A short shaft carries drive into a robot's wrist along the bend axis, from a belt pulley to a mitre gear. Distances run outward from the wrist centre.

The mitre gear has an 8 mm bore, and its hub ends at 23, followed by a 0.5 mm shim that sets the mesh. Two ball bearings, 8 mm bore, sit at 25 to 31 and 53 to 59. A lip seal for an 8 mm shaft lies between them, at 47.5 to 52.5. The pulley, 8 mm bore and 12.5 mm long, starts at 59. Gear and pulley each take a 3 × 3 × 8 mm key. A second shaft, 8 mm thick, points at the wrist centre at right angles to this one and ends 10 mm from it. The belt cover's inside is at 75.

Torque peaks near 0.9 N m at about 5,000 rpm, both ways. The gear end runs in grease. Robots per year: 300, with one shaft each.

At 0.9 N m the loads are small, so fits and positions decide this shaft. I turn it from C45.

It runs from 10 to 71.5 mm, which keeps its tip clear of the second shaft and its end inside the belt cover. An 11 mm collar from 23.5 to 25 stands between the gear's shim and the inner bearing, so the gear's thrust goes straight into that bearing.

Each section has its own fit. The gear seat is 7.98 mm, so the gear slides on and can be shimmed. The two bearing seats are 8.005 mm for a light press. The inner bearing can only go on from the pulley end, so if the shaft kept that size between the seats, the bearing would be pressed across the seal's track and could score it, and grease would then leak past the lip. From 32 to 52 mm the shaft is therefore 7.97 mm, which the 8 mm bore passes with 0.03 mm to spare, and a 0.5 mm taper at each end leads back up to the seats. This track is plunge-ground, as turning marks would pump grease along the shaft. The pulley seat is 7.96 mm, so the bearings pass over it freely before the press fit begins.

The gear overhangs its bearing. Its tooth force, about 90 N, acts some 13 mm from the collar and gives less than 30 MPa there. Two key seats, 1.8 mm deep, lie on the same side, so both are milled in one clamping.

The model, in build123d:

```python
"""Bevel shaft."""

import math
from collections import namedtuple
from build123d import *

SLIP = 0.04  # off the pulley seat's diameter, and half of it off the gear seat's
SNUG = 0.01  # half of it goes on the shaft's diameter under the bearings
LEAD = 0.5  # lead-in chamfer


def radial(radius, angle, z):
    """A face on a cylinder about Z, looking outward."""
    way = Vector(math.cos(math.radians(angle)), math.sin(math.radians(angle)), 0)
    return Plane(way * radius + Vector(0, 0, z), x_dir=(0, 0, 1), z_dir=way)


Key = namedtuple("Key", "width length sunk")
KEY_3 = Key(3, 8, 1.8)
B698 = (8, 19, 6)
MITRE_BACK = 23
MITRE_BORE = 8
MITRE_SET = 19
SHIM_T = 0.5
TEETH_L = 10.5
RIM_T = 1
Pulley = namedtuple("Pulley", "teeth bore boss boss_l key")
WRIST_SMALL = Pulley(16, 8, 10.5, 1, KEY_3)
WAVE_KEY_Z = 5.5
CARTRIDGE_Z = (25, 52, 59)
BEVEL_COLLAR = 11
TRACK_D, TRACK_Z = 7.97, (32, 52)  # the seal's track, plunge-ground; the inner bearing slides over it to its seat


def outline(points):
    return Face(Wire.make_polygon([(*p, 0) for p in points]))


def belt_line(r0, r1, apart):
    """The taut outline round a circle at the origin and another along x."""
    c = (r0 - r1) / apart
    s = math.sqrt(1 - c * c)
    a, b, d, e = (r0 * c, r0 * s), (r0 * c, -r0 * s), (apart + r1 * c, -r1 * s), (apart + r1 * c, r1 * s)
    return Face(Wire([Edge.make_three_point_arc(a, (-r0, 0), b), Edge.make_line(b, d), Edge.make_three_point_arc(d, (apart + r1, 0), e), Edge.make_line(e, a)]))


def lathe(profile, on=Plane.XY, mode=Mode.ADD):
    """Revolves corners (r, z), or (r, z, fillet), about the plane's normal."""
    sketch = outline([p[:2] for p in profile])
    for r, z, radius in (p for p in profile if len(p) > 2):
        sketch = sketch.fillet_2d(radius, [sketch.vertices().sort_by_distance((r, z, 0))[0]])
    revolve(on.location * Rot(90, 0, 0) * sketch, Axis(on.origin, on.z_dir), mode=mode)


def pad(sketch, start, end, on=Plane.XY, mode=Mode.ADD):
    extrude(on.offset(start) * sketch, end - start, dir=on.z_dir, mode=mode)


def pocket(sketch, start, end, on=Plane.XY):
    pad(sketch, start, end, on, Mode.SUBTRACT)


def key_outline(key, width=None):
    return belt_line((width or key.width) / 2, (width or key.width) / 2, key.length - key.width).translate(((key.width - key.length) / 2, 0))


def key_seat(diameter, key, z):
    """The floor of a key's seat on the +x side of a shaft, its x along the shaft."""
    return radial(diameter / 2 - key.sunk, 0, z)


def cut_key_seat(diameter, key, z):
    pocket(key_outline(key), 0, key.width, key_seat(diameter, key, z))


MITRE_TIP, CENTRE_DEPTH, GEAR_SEAT_R, PULLEY_SEAT_R = 10, 2.5, (MITRE_BORE - SLIP / 2) / 2, (WRIST_SMALL.bore - SLIP) / 2
BEVEL_END = CARTRIDGE_Z[2] + WRIST_SMALL.boss_l + RIM_T + TEETH_L
BEVEL_SHAFT = [(0, MITRE_TIP), (GEAR_SEAT_R - LEAD, MITRE_TIP), (GEAR_SEAT_R, MITRE_TIP + LEAD), (GEAR_SEAT_R, MITRE_BACK + SHIM_T), (BEVEL_COLLAR / 2, MITRE_BACK + SHIM_T), (BEVEL_COLLAR / 2, CARTRIDGE_Z[0]),
               ((B698[0] + SNUG / 2) / 2, CARTRIDGE_Z[0]), ((B698[0] + SNUG / 2) / 2, TRACK_Z[0]), (TRACK_D / 2, TRACK_Z[0] + LEAD), (TRACK_D / 2, TRACK_Z[1] - LEAD),
               ((B698[0] + SNUG / 2) / 2, TRACK_Z[1]), ((B698[0] + SNUG / 2) / 2, CARTRIDGE_Z[2]), (PULLEY_SEAT_R, CARTRIDGE_Z[2] + 0.5), (PULLEY_SEAT_R, BEVEL_END - LEAD), (PULLEY_SEAT_R - LEAD, BEVEL_END),
               (CENTRE_DEPTH * math.tan(math.pi / 6), BEVEL_END), (0, BEVEL_END - CENTRE_DEPTH)]
MITRE_KEY_Z, BEVEL_KEY_Z = MITRE_SET - 1.5, BEVEL_END - WAVE_KEY_Z

with BuildPart() as part:
    lathe(BEVEL_SHAFT)
    for z in (MITRE_KEY_Z, BEVEL_KEY_Z):
        cut_key_seat(MITRE_BORE, KEY_3, z)

result = part.part
```
